Design the flexible wall between air and liquid in a pump chamber; 2,000 a year.

- Datum: chamber axis and the middle of the rim joint.
- Rim: clamped between two flat castings 4 mm apart, with lands from radius 123 to 147 mm. Eight M10 bolts on radius 133.5, the first at 22.5 degrees. It must seal both faces.
- Centre: clamped between two plates of radius 78 mm, also 4 mm apart, on a 16 mm stud.
- Motion: the centre travels 26 mm each way, about 195 strokes a minute.
- Load: 8.6 bar from the air side, at worst with no liquid pressure opposing it.
- Room on the liquid side: the casting is 32 mm from the datum at radius 97 and 20.8 mm at radius 110. At top and bottom a liquid passage 48 mm wide opens through it.
- Liquids: oils, white spirit, alkyd paint, slurry.

From plate edge to rim is about 45 mm, and 52 mm at full travel, so a flat sheet would stretch about 15%. I mould in a roll between radii 80 and 115, 15 mm high toward the liquid. Blends of 10 mm radius lead it into the flats and spread the bending.

The material is polyester elastomer of 40 Shore D, injection moulded. The roll is 3.2 mm thick at its crown and about 2.5 on its flanks, where 8.6 bar gives 0.86 × 17.7 / 2.5 = 6.1 MPa at mid-travel. At full travel the roll opens to a radius of about 42 mm. Unbacked, it would then see 0.86 × 42 / 2.5 = 14 MPa, but it stretches onto the casting, which takes the load. Only over the 48 mm liquid passage does it stay free: bulged to a half circle, it bears about 0.86 × 24 / 2.5 = 8.3 MPa. Good grades break at about 25 MPa. That needs no fabric ply, so one shot makes the piece. Flex life must still be tested, and so must the bulge over the passage, at full travel and 8.6 bar.

The clamped parts are 4 mm thick, like the gaps. Only beads are squeezed: a ring 3 mm wide and 0.4 high on each face at radius 125.5, inside the bolt holes, and a 0.5 mm raised land round the stud. A narrow bead concentrates the bolts' force and keeps sealing between them. Bolt holes are 11 mm and the stud hole 16.5.

CAD program (FreeCAD, mm):

```python
"""Diaphragm. Polyester elastomer of 40 Shore D, which bears 8.6 bar without a fabric ply."""

import math
import FreeCAD as App
import Part
from FreeCAD import Vector

SIDES = (1, -1)


def polar(r, angle):
    return r * math.cos(math.radians(angle)), r * math.sin(math.radians(angle))


INNER_RIM_X = 96
OUTER_RIM_X = 100
RIM_R, RIM_BORE_R = 147.5, 121
RIM_BOLTS = [polar(133.5, 22.5 + 45 * k) for k in range(8)]
STUD_D = 16
PLATE_R = 78
DIAPHRAGM_T, HUB_BEAD_R, HUB_BEAD = OUTER_RIM_X - INNER_RIM_X, 22, 0.5  # only the beads are squeezed
RIM_BEAD_R, RIM_BEAD_W, RIM_BEAD = 125.5, 3, 0.4  # a narrow ring on each face, inside the bolt holes, seals between the bolts too
ROLL_INNER_R, ROLL_OUTER_R, ROLL_H, ROLL_BLEND = PLATE_R + 2, RIM_BORE_R - 6, 15, 10  # wide blends spread the flexing


def blend(x, z, roll_centre):
    """Arc from the flat at height z to the roll, with its centre at radius x."""
    centre = Vector(x, 0, z + ROLL_BLEND)
    down = Vector(0, 0, -1)
    to_roll = (roll_centre - centre).normalize()
    middle = (down + to_roll).normalize()
    return Part.Arc(centre + down * ROLL_BLEND, centre + middle * ROLL_BLEND, centre + to_roll * ROLL_BLEND).toShape()


bore, edge, half = STUD_D / 2 + 0.25, RIM_R - 1, DIAPHRAGM_T / 2
section = []
for s in SIDES:
    z, hub, rim = s * half, s * (half + HUB_BEAD), s * (half + RIM_BEAD)
    a, b = Vector(ROLL_INNER_R - 0.7 * s, 0, z), Vector(ROLL_OUTER_R + 0.7 * s, 0, z)
    c, d = Vector(RIM_BEAD_R - RIM_BEAD_W / 2, 0, z), Vector(RIM_BEAD_R + RIM_BEAD_W / 2, 0, z)
    crown = Vector((a.x + b.x) / 2, 0, ROLL_H + 0.8 * z)
    roll = Part.Circle(a, crown, b)

    # the blends touch both the flat and the outside of the roll's circle
    reach = math.sqrt((roll.Radius + ROLL_BLEND) ** 2 - (z + ROLL_BLEND - roll.Center.z) ** 2)
    inner = blend(crown.x - reach, z, roll.Center)
    outer = blend(crown.x + reach, z, roll.Center)

    section += Part.makePolygon([
        Vector(bore, 0, 0),
        Vector(bore, 0, hub),
        Vector(HUB_BEAD_R, 0, hub),
        Vector(HUB_BEAD_R + 1, 0, z),
        Vector(crown.x - reach, 0, z),
    ]).Edges
    section += [
        inner,
        Part.Arc(inner.Vertexes[-1].Point, crown, outer.Vertexes[-1].Point).toShape(),
        outer,
        Part.LineSegment(Vector(crown.x + reach, 0, z), c).toShape(),
        Part.Arc(c, Vector(RIM_BEAD_R, 0, rim), d).toShape(),
    ]
    section += Part.makePolygon([d, Vector(edge, 0, z), Vector(edge, 0, 0)]).Edges

profile = Part.Face(Part.Wire(Part.sortEdges(section)[0]))
body = profile.revolve(Vector(0, 0, 0), Vector(0, 0, 1), 360)
holes = [Part.makeCylinder(11 / 2, 2 * DIAPHRAGM_T, Vector(x, y, -DIAPHRAGM_T)) for x, y in RIM_BOLTS]

result = body.cut(holes)
Part.show(result)
```
